A small crawler needs an endless track that pulls up to 150 N on steel grating with 25 × 90 mm openings and also runs in a 100 mm pipe, in water and under 1,000 Gy. It runs on two pulleys with axes 130 mm apart, each of 15 mm radius and 28 mm width, with ten round cross grooves (radius 2.6, centred at radius 15.1) and a guide groove 6.5 mm wide down to radius 11; the running face must lie 20 mm from the axes, the side plates stand 32.5 mm apart, and a fixed shoe leaves 2.2 mm above the lower run's inner face, or 4 mm in a 6.5 mm middle channel. Ten tracks are made a year.

Rubber alone would stretch off its teeth, so the track is EPDM moulded round a 30 × 0.2 mm aramid band. At 150 N the band sees 150/6 = 25 MPa. It lies at a radius of 15.9 mm on the pulleys, which makes the loop 360 mm: 36 inner teeth at 10 mm pitch.

The width is 31.5 mm, which leaves 0.5 mm to each side plate and is more than the grating's 25 mm openings. The belt is 2 mm thick with lugs 3 mm high, which puts the running face at 20 mm. Eighteen lugs stand at 20 mm pitch and taper from 9.5 to 8 mm, so they leave the mould. Between them the rounds of the other eighteen teeth stand 0.6 mm out of the belt's back, 2.4 mm short of the running face.

The teeth stand 2 mm inward and pass the shoe with 0.2 mm to spare. A middle rib, 6 mm wide and 3.5 mm high, runs in the guide grooves and takes side loads. Notches 1 mm wide between the teeth are left by the mandrel's noses, which hold the band at its height during moulding.

The part in FreeCAD (millimetres):

```python
"""Track. The origin lies on the ground, 20 mm under the axis of one pulley; x runs to the other pulley, y across the track and z up."""

import math
import FreeCAD as App
import Part
from FreeCAD import Vector

WHEELBASE, AXLE_Z = 130, 20
TRACK_W, PULLEY_R, BELT, LUG_H, LUG_PITCH, LUG_FOOT, LUG_TOP = 31.5, 15, 2, 3, 20, 10, 8
TOOTH_PITCH = 10
TOOTH_R = 2.3
PULLEY_TEETH = 10
PITCH_R, CARCASS_W, CARCASS_T = TOOTH_PITCH * PULLEY_TEETH / math.tau, 30, 0.2  # aramid band in the track
RIB_W = 6
RIB_H = 3.5
WINDING_NOTCH = 1


def slot(radius, width):
    """A solid with round ends about both pulley axes, centred across the track."""
    y = width / 2
    top, bottom = AXLE_Z + radius, AXLE_Z - radius
    a, b = Vector(0, y, top), Vector(WHEELBASE, y, top)
    c, d = Vector(WHEELBASE, y, bottom), Vector(0, y, bottom)
    wire = Part.Wire([
        Part.LineSegment(a, b).toShape(),
        Part.Arc(b, Vector(WHEELBASE + radius, y, AXLE_Z), c).toShape(),
        Part.LineSegment(c, d).toShape(),
        Part.Arc(d, Vector(-radius, y, AXLE_Z), a).toShape(),
    ])
    return Part.Face(wire).extrude(Vector(0, -width, 0))


def along_track(shape, distance):
    """The shape at a place on the line between the pulley axes, with x pointing out of the loop; the distance runs along the pitch line from the top of the pulley at x = 0."""
    turn = TOOTH_PITCH * PULLEY_TEETH / 2
    far, run = divmod(distance, WHEELBASE + turn)
    x, angle = min(run, WHEELBASE), 90 - 180 * max(run - WHEELBASE, 0) / turn
    place = App.Placement(Vector(WHEELBASE - x if far else x, 0, AXLE_Z),
                          App.Rotation(Vector(0, -1, 0), angle - 180 * far))
    return shape.transformed(place.toMatrix())


def carcass():
    """The endless woven band that lies on the track's pitch line and takes its pull; in the mould it is drawn over the noses of the toothed mandrel."""
    return slot(PITCH_R + CARCASS_T / 2, CARCASS_W).cut(slot(PITCH_R - CARCASS_T / 2, CARCASS_W))


loop, back = 2 * WHEELBASE + TOOTH_PITCH * PULLEY_TEETH, PULLEY_R + BELT

y = TRACK_W / 2
lug = Part.Face(Part.makePolygon([
    Vector(back - 1, y, -LUG_FOOT / 2),
    Vector(back + LUG_H, y, -LUG_TOP / 2),
    Vector(back + LUG_H, y, LUG_TOP / 2),
    Vector(back - 1, y, LUG_FOOT / 2),
    Vector(back - 1, y, -LUG_FOOT / 2),
])).extrude(Vector(0, -TRACK_W, 0))
track = slot(back, TRACK_W).multiFuse([along_track(lug, d) for d in range(0, loop, LUG_PITCH)])
track = track.cut(slot(PULLEY_R, TRACK_W))

tooth = Part.makeCylinder(TOOTH_R, TRACK_W, Vector(PULLEY_R + 0.3, -TRACK_W / 2, 0), Vector(0, 1, 0))
track = track.multiFuse([along_track(tooth, d) for d in range(0, loop, TOOTH_PITCH)]).removeSplitter()

notch_w = (TRACK_W - RIB_W) / 2
notches = []
for start in (RIB_W / 2, -TRACK_W / 2):
    notch = Part.makeBox(2, notch_w, WINDING_NOTCH, Vector(PITCH_R - 2, start, -WINDING_NOTCH / 2))
    notches += [along_track(notch, d + TOOTH_PITCH / 2) for d in range(0, loop, TOOTH_PITCH)]
track = track.cut(notches)

rib = slot(PULLEY_R + 0.5, RIB_W).cut(slot(PULLEY_R - RIB_H, RIB_W))
track = track.fuse(rib).removeSplitter()
track = track.cut(carcass())

result = track
Part.show(result)
```
